This block bends between two forearm tips, at y = ±45 mm, and houses the tool's roll drive. The bend axis (y) crosses the roll axis (x) at the origin. At y = 35 it bolts to a reducer output: 48 mm pilot, eight M4 threads on a 38 mm circle, one 3 mm pin. That reducer's 57 mm body reaches in to y = 39. Opposite, a fixed 40 mm hollow shaft carries a 40 × 52 × 7 bearing and a 40 × 52 × 5 lip seal. The roll reducer's 76 mm flange, 7 mm thick, seats at x = 64, with eight M3 screws on 69 mm. Its body is 56 mm; the motor behind is 54 mm across corners and ends at x = −56. The motor's leads come in through the hollow shaft, to plugs that reach y = −27, at x = 28 and x = −47. A 22 mm sleeve, 49 mm behind the axis from y = −45 to −37, must stop the bend at ±131° with up to 2 kN. Rear room: 90 mm radius. Zero marks, 4 mm wide: the bend's meets a notch in the front of the tip at y = 45, at z = 0; the roll's lies toward +z, in line with the tool's pin. Peak torque 34 N m. IP67. 400 yearly.

A closed box with three bored openings suits sand casting round one core, held by prints in those openings. A356 aluminium keeps the arm's far end light.

The block is 86 mm wide, 2 mm clear of each tip. Its shell is 50 mm in radius about the bend axis, with 6 mm walls round it and thicker sides for the two seats. At the two rear corners the wall thins to 3.8 mm, close to the least that sand-cast A356 fills well. The rear reaches 67 mm, enough to enclose the motor.

The front bore is 56 mm, so the motor, 54 mm across corners, slides in with its reducer. The front face stops 0.5 mm short of the reducer flange's face, so a ring screwed on in front clamps the flange.

The M4 screws to the bend reducer go in from inside. Their heads reach 45 mm diameter and pass the 48 mm opening behind the bearing seat. A 7 mm deep step in the near side clears the stop sleeve, and its round ends catch it at ±131°. There 2 kN over 22 × 6 mm is 15 MPa.

The model, in CadQuery:

```python
"""Wrist. J5 is its bend, J6 the tool's roll."""

import math
import cadquery as cq

J5_RANGE = (-130, 130)
OVERRUN = 1  # degrees from a software limit to its bumper
STOCK = 2.5  # machining stock on castings
DRAFT = 1
LEAD = 0.5  # lead-in chamfer of seats and spigots
SMALL_DOWEL = (3, 8)
SLOT_PLAY = (0.02, 1)  # of a dowel in its slot: across, along
NOTCH_W = 4
OUTPUT_PILOT = 3  # how far it enters the link that it carries

# Strain wave reducers
J5_GEAR_FLANGE_T, J5_GEAR_BODY, J5_GEAR_OUT_Z, J5_GEAR_OUT_D = 6, 57, 24, 48
J5_GEAR_OUT_PCD, J5_GEAR_OUT_COUNT = 38, 8
J5_GEAR_PIN_ANGLE = 22.5  # of the dowel that clocks the output, on its bolt circle
J6_GEAR_FLANGE, J6_GEAR_BODY, J6_GEAR_PCD, J6_GEAR_COUNT = 76, 56, 69, 8

SMALL_SEAL = (40, 52, 5)
J5_BEARING = (40, 52, 7)
BOND_GAP = 0.03
GAP_Y = 45
SEAT_Y = 53
J5_STOP_R = 49
J5_BUMPER = (22, 8)
J5_STEP = 1  # room round the sleeve, and under it
WRIST_Y, WRIST_R, WRIST_BACK, WRIST_FRONT, WRIST_HALF, WRIST_EDGE = 43, 50, -65, 70.5, 42, 12
J6_SEAT_X = 64
J5_FACE = SEAT_Y + J5_GEAR_FLANGE_T - J5_GEAR_OUT_Z
J5_BEARING_Y = -WRIST_Y + SMALL_SEAL[2] + J5_BEARING[2]
J5_SWEEP = J5_RANGE[1] + OVERRUN - math.degrees(J5_STEP / J5_STOP_R)  # to the middles of the step's round ends
J5_STEP_Y = J5_BUMPER[1] + J5_STEP - GAP_Y


def polar(radius, angle, centre=(0, 0)):
    return centre[0] + radius * math.cos(math.radians(angle)), centre[1] + radius * math.sin(math.radians(angle))


def across_y(level):
    """The workplane across y at level, with x and z as its coordinates; it extrudes toward -y."""
    return cq.Workplane("XZ", origin=(0, level, 0))


def wrap(plane, circles, inset=0):
    """Draws the outline that runs anticlockwise round circles (a, b, radius); a negative radius is a hollow."""
    circles = [(a, b, r - inset) for a, b, r in circles]
    normals = []
    for (a, b, r), (c, d, s) in zip(circles, circles[1:] + circles[:1]):
        normals.append(math.degrees(math.atan2(d - b, c - a) - math.acos((r - s) / math.hypot(c - a, d - b))))
    for k, (a, b, r) in enumerate(circles):
        sweep = (normals[k] - normals[k - 1]) % 360 - 360 * (r < 0)
        start, middle, end = (polar(r, normals[k - 1] + sweep * f, (a, b)) for f in (0, 0.5, 1))
        plane = plane.lineTo(*start) if k else plane.moveTo(*start)
        plane = plane.threePointArc(middle, end)
    return plane.close()


def cushion(circles, half, edge, middle=0):
    """An outline on the parting, drawn out both ways with draft; edge rounds the rims of both ends."""
    parting = wrap(across_y(middle), circles)
    end = wrap(parting.workplane(offset=half), circles, half * math.tan(math.radians(DRAFT)))
    body = end.loft(ruled=True).mirror("XZ", (0, middle, 0), union=True)
    return body.faces("<Y or >Y").edges().fillet(edge)


def seat(level, *steps):
    """A stepped bore along y that opens outward at level; steps are (diameter, level of its floor)."""
    inward = -1 if level > 0 else 1
    profile, top, above = [(0, level)], level, math.inf
    for d, floor in steps:
        if above - d >= 8:
            profile += [(d / 2 + LEAD, top), (d / 2, top + inward * LEAD)]
        else:  # a narrow ledge has no room for a lead-in
            profile.append((d / 2, top))
        profile.append((d / 2, floor))
        top, above = floor, d
    profile.append((0, top))
    return cq.Workplane("XY").polyline(profile).close().revolve(360, (0, 0, 0), (0, 1, 0))


def wrist_skin():
    side = [
        (0, 0, WRIST_R),
        (WRIST_FRONT + 10, -WRIST_HALF + 14, 14),
        (WRIST_FRONT + 10, WRIST_HALF - 14, 14),
        (0, 0, WRIST_R),
        (WRIST_BACK + 20, 14, 20),
        (WRIST_BACK + 20, -14, 20),
    ]
    faced = cq.Workplane("XY", origin=(WRIST_BACK - 5, 0, 0)).box(
        WRIST_FRONT - WRIST_BACK + 5, 2 * WRIST_Y, 120, centered=(False, True, True)
    )
    return cushion(side, WRIST_Y + 2, WRIST_EDGE).intersect(faced)


def wrist_room():
    side = [
        (0, 0, WRIST_R - 6),
        (40, -29, 7),
        (40, 29, 7),
        (0, 0, WRIST_R - 6),
        (WRIST_BACK + 13, 20, 7),
        (WRIST_BACK + 13, -20, 7),
    ]
    # room for the encoder's plug
    plug = across_y(-20).center((WRIST_BACK + 7 - 31) / 2, 0).rect(-31 - WRIST_BACK - 7, 22).extrude(11).edges("|Y").fillet(5)
    passage = across_y(WRIST_Y + 3).circle(11).extrude(WRIST_Y + 3 - 20)
    return cushion(side, 28, 6, middle=-1.5).union(plug).union(passage)


def j5_step():
    """What the wrist's near side gives up to the stop's sleeve: open all round the rear, with a round end on each side."""
    radius, (x, z), far = J5_BUMPER[0] / 2 + J5_STEP, polar(J5_STOP_R, 180 - J5_SWEEP), WRIST_R + 4
    circles = [
        (x, z, radius),
        (x, far, radius),
        (-far - 8, far, radius),
        (-far - 8, -far, radius),
        (x, -far, radius),
        (x, -z, radius),
        (0, 0, radius + 0.1 - J5_STOP_R),
    ]
    return wrap(across_y(J5_STEP_Y), circles).extrude(J5_STEP_Y + WRIST_Y)


wrist = wrist_skin().cut(wrist_room()).cut(j5_step())

# Seats of the J6 reducer, the J5 output and the J5 bearing
j6_bores = seat(WRIST_FRONT, (J6_GEAR_FLANGE + 0.4, J6_SEAT_X), (J6_GEAR_BODY, 40)).rotate((0, 0, 0), (0, 0, 1), -90)
j5_hub_seat = seat(WRIST_Y, (J5_GEAR_BODY + 2, J5_FACE + OUTPUT_PILOT), (J5_GEAR_OUT_D, J5_FACE))
j5_idle_seat = seat(-WRIST_Y, (J5_BEARING[1] + BOND_GAP, J5_BEARING_Y), (J5_BEARING[1] - 4, J5_BEARING_Y + 4))
wrist = wrist.cut(j6_bores).cut(j5_hub_seat).cut(j5_idle_seat)

# M4 screws into the J5 output: clearance holes and counterbores
j5_holes = across_y(J5_FACE + 1).polarArray(J5_GEAR_OUT_PCD / 2, 0, 360, J5_GEAR_OUT_COUNT).circle(4.5 / 2).extrude(10)
j5_sinks = across_y(J5_FACE - 7).polarArray(J5_GEAR_OUT_PCD / 2, 0, 360, J5_GEAR_OUT_COUNT).circle(8 / 2).extrude(4)
wrist = wrist.cut(j5_holes).cut(j5_sinks)

# Radial slot for the dowel that clocks the J5 output
slot_w = SMALL_DOWEL[0] + SLOT_PLAY[0]
j5_pin_slot = (
    across_y(J5_FACE + 1)
    .pushPoints([polar(J5_GEAR_OUT_PCD / 2, J5_GEAR_PIN_ANGLE)])
    .slot2D(slot_w + SLOT_PLAY[1], slot_w, J5_GEAR_PIN_ANGLE)
    .extrude(SMALL_DOWEL[1] / 2 + 1)
)
wrist = wrist.cut(j5_pin_slot)

# M3 threads for the J6 flange, with a pilot below
for d, depth in ((3, 8), (2.5, 9)):
    j6_threads = (
        cq.Workplane("YZ", origin=(J6_SEAT_X, 0, 0))
        .polarArray(J6_GEAR_PCD / 2, 0, 360, J6_GEAR_COUNT)
        .circle(d / 2)
        .extrude(-depth)
    )
    wrist = wrist.cut(j6_threads)

# Zero marks: J5; J6, in line with the tool's pin
j5_notch = across_y(WRIST_Y + STOCK).center(WRIST_FRONT - 4.5, 0).slot2D(15 + NOTCH_W, NOTCH_W).extrude(2 + STOCK)
j6_notch = (
    cq.Workplane("YZ", origin=(WRIST_FRONT + STOCK, 0, 0))
    .center(0, WRIST_HALF + 2.75)
    .slot2D(4.5 + NOTCH_W, NOTCH_W, 90)
    .extrude(-5 - STOCK)
)
wrist = wrist.cut(j5_notch).cut(j6_notch)

result = wrist
```
